- Closes the rear end of a small two-stroke engine's exhaust pipe and lets the gas out through a narrow tail.
- Datum: the rear end of the pipe's body, an aluminium tube 48 mm outside with a 1 mm wall. The joint must be gas-tight and last as long as the pipe.
- Free outlet: at least 9 mm across.
- Hot gas inside, engine vibration; the pipe hangs beside a tail boom, so mass counts.
- The outside is in plain view.
- The shop has no spinning lathe and no sheet rolls for cones.
- 120 a year.

Without rolls or a spinning lathe, the cone is turned and bored from 6061 bar. That wastes metal, but makes cone and tail in one piece, with a single weld.

The weld to the body sets the front end. A 4 mm spigot, 45.8 mm across, centres the cone in the tube and backs the seam, and a 48 mm shoulder meets the tube's end flush. The first 6 mm stay cylindrical and thick, so the weld doesn't burn through.

The outside then narrows to 38 mm at 22 mm and to 12 mm at 45 mm, and runs on as a straight tail to 82 mm. The bore follows in straight tapers. The wall is about 1.5 mm on the first slope and 1 mm in the tail, whose bore is 10 mm. The whole pipe is polished once it is welded.

The part in FreeCAD (millimetres):

```python
"""Stinger cone."""

import FreeCAD as App
import Part
from FreeCAD import Vector

LEAD_IN = 0.3
BELLY_D = 48
CONE_L = 43
STINGER_D = 12
STINGER_L = 39
PIPE_WALL = 1
SPIGOT = 4


def half_section(*corners, edge=LEAD_IN, sharp=0):
    """The section of a turned part from (diameter, z) corners, with its square outside corners broken, but for those on the diameter that stays sharp."""
    points = [Vector(d / 2, 0, z) for d, z in corners]
    ring = list(zip(points[-1:] + points, points, points[1:] + points[:1]))
    sense, outline = sum(p.cross(q).y for _, p, q in ring), []
    for before, p, after in ring:
        a, b = (p - before).normalize(), (after - p).normalize()
        broken = (edge and 2 * p.x not in (0, sharp) and abs(a.dot(b)) < 0.01
                  and a.cross(b).y * sense > 0
                  and min((p - before).Length, (after - p).Length) > 2.9 * edge)
        outline += [p - a * edge, p + b * edge] if broken else [p]
    return Part.Face(Part.makePolygon(outline + outline[:1]))


BELLY_FIT = BELLY_D - 2 * PIPE_WALL - 0.2

section = half_section(
    (BELLY_FIT - 2.8, -SPIGOT), (BELLY_FIT, -SPIGOT), (BELLY_FIT, 0), (BELLY_D, 0),
    (BELLY_D, 6), (38, 22), (STINGER_D, CONE_L + 2), (STINGER_D, CONE_L + STINGER_L),
    (STINGER_D - 2, CONE_L + STINGER_L), (STINGER_D - 2, CONE_L - 3), (35.5, 21),
    (BELLY_FIT - 2.8, 9), edge=0.2)
cone = section.revolve(Vector(0, 0, 0), Vector(0, 0, 1), 360)

result = cone
Part.show(result)
```
